- Closes the top of an electronics box on a rover's arm. Students must see the boards and their plugs without opening it.
- The box's rim is 135 x 99 mm outside, with corners rounded by 2 mm.
- Datum: the middle of the rim. Posts level with the rim stand at (±62, ±44) mm, each with a 2.3 mm pilot hole, 10 mm deep.
- The top circuit board lies 36 mm below the rim.
- The lid may stand up to 3 mm above the rim and must not overhang the sides.
- A hand may lean on its middle with 50 N.
- It sees sun, dust and knocks, and is opened for service with a screwdriver.
- Quantity: 1 a year.

The boards have to stay visible, and the lid gets knocked, so I choose clear polycarbonate; acrylic would crack more readily at the screw holes.

A flat sheet of 2 mm is enough. With 50 N on the middle it bends by about 0.15 × 50 × 99² / (2,300 × 2³) = 4 mm, and the board is 36 mm away. The outline follows the rim with 2 mm corners.

Four 3.4 mm holes let 2.9 mm thread-forming screws pass freely into the posts. They leave some play for the printed box and for the sheet's growth in the sun. It is routed from sheet in one set-up. There is no gasket groove, so fine dust can still creep in at the rim.

CAD program (CadQuery, mm):

```python
"""Box lid."""

import cadquery as cq

COVER_T = 2
BOX_X = (75, 220, 355)
BOX_W = 99
CLEAR = {3: 3.4, 4: 4.5, 5: 5.5, 6: 6.6}  # ISO 273

result = (
    cq.Workplane("XY")
    .rect(BOX_X[2] - BOX_X[1], BOX_W)
    .extrude(COVER_T)
    .edges("|Z")
    .fillet(2)
    .faces(">Z")
    .workplane(origin=(0, 0, COVER_T))
    .rarray(2 * 62, 2 * 44, 2, 2)
    .hole(CLEAR[3])
)
```
